Behind the upright plate of a camera head sit its drives and electronics, under two sheet covers. A side wall at each end closes this space and carries the covers. 80 a year.

Coordinates: out from the upright's rear face, up from the tilt axis.

- Upright plate: 35 mm thick, 5.5 mm holes at heights 40, -120 and -280, on a line 6 mm inside the head's side face.
- Upper cover's inner line: (0, 68), (72, 59), (94, 12), (94, -40), (109, -80). Its hole is at (94, -12).
- Lower cover's inner line: (109, -80), (199, -80), (229, -136), (229, -322), (72, -322). Its holes are at out 229, heights -148, -222 and -297.
- Cover bends have a 2 mm inner radius; both covers take M4 screws on the same 6 mm line.
- The head's base lies below height -302 and reaches 70 mm out.
- Covers and fittings weigh about 2 kg. Indoors.

Both covers and the upright meet this wall edge-on, so it has to hold threads in its edges. That sets the thickness, not the 2 kg load. At 12 mm, an M5 thread in the edge keeps 3.5 mm on each side, and its middle falls on the 6 mm line. A folded sheet would need separate flanges for every slope.

The outline follows the covers' inner lines, laser-cut from 6061-T6 plate. Outward corners under the covers' bends are rounded to 4.5 mm, so that the sheet rests on the straight edges and not in its bends. Below height -302 the wall steps out to 72 mm, 2 mm clear of the base.

Three M5 threads, 12 mm deep, face the upright; M5 x 45 screws through its 35 mm enter by 10 mm. Four M4 threads, 11 mm deep, take the covers. All are drilled in a jig. The part has no handed features, so one cheek fits either end.

CAD program (CadQuery, mm):

```python
"""Cheek."""

import cadquery as cq

EAST = (1, 0, 0)
WEST = (-1, 0, 0)
UNC = 9.525  # 3/8-16 UNC, the ISO 1222 camera screw
PITCH = {3: 0.5, 4: 0.7, 5: 0.8, 6: 1, 8: 1.25, 10: 1.5, UNC: 25.4 / 16}
CORE = {3: 2.5, 4: 3.3, 5: 4.2, 6: 5, 8: 6.8, 10: 8.5, UNC: 8}
BEND_R = 2
PAN_TOP = 920
TILT_Z = 1222
ARCH_DROP = TILT_Z - PAN_TOP
CHEEK_T, CHEEK_SCREWS, SKIN = 12, (40, -120, -280), 1.5
UPPER_SKIN = [(0, 68), (72, 59), (94, 12), (94, -40), (109, -80)]  # out from the upright's rear face, up from the tilt axis
BOX_SKIN = [(109, -80), (199, -80), (229, -136), (229, -322), (72, -322)]
UPPER_SCREW_H = -12
BOX_SCREW_H = (-148, -222, -297)


def spot(point, way):
    """A place whose z axis points the given way."""
    return cq.Location(cq.Plane(origin=point, normal=way))


def tap_blind(body, size, places, depth):
    """A thread of that depth in a hole drilled three pitches deeper."""
    core, end = CORE[size] / 2, depth + 3 * PITCH[size]
    tool = (
        cq.Workplane("XZ")
        .polyline([(0, 0), (size / 2, 0), (size / 2, -depth), (core, -depth), (core, -end), (0, -end - 0.6 * core)])
        .close()
        .revolve(360, (0, 0, 0), (0, 1, 0))
        .val()
    )
    for place in places:
        body = body.cut(cq.Workplane(obj=tool.moved(place)))
    return body


def make_cheek():
    rounded = UPPER_SKIN[1:-2] + BOX_SKIN[1:-1]
    cheek = (
        cq.Workplane("XY")
        .polyline(UPPER_SKIN[:-1] + BOX_SKIN + [(BOX_SKIN[-1][0], -ARCH_DROP), (0, -ARCH_DROP)])
        .close()
        .extrude(CHEEK_T)
        .edges("|Z")
        .filter(lambda e: (round(e.Center().x), round(e.Center().y)) in rounded)
        .fillet(BEND_R + SKIN + 1)
    )
    cheek = tap_blind(cheek, 5, [spot((0, h, CHEEK_T / 2), WEST) for h in CHEEK_SCREWS], 12)
    return tap_blind(
        cheek,
        4,
        [spot((UPPER_SKIN[2][0], UPPER_SCREW_H, CHEEK_T / 2), EAST)]
        + [spot((BOX_SKIN[2][0], h, CHEEK_T / 2), EAST) for h in BOX_SCREW_H],
        11,
    )


result = make_cheek()
```
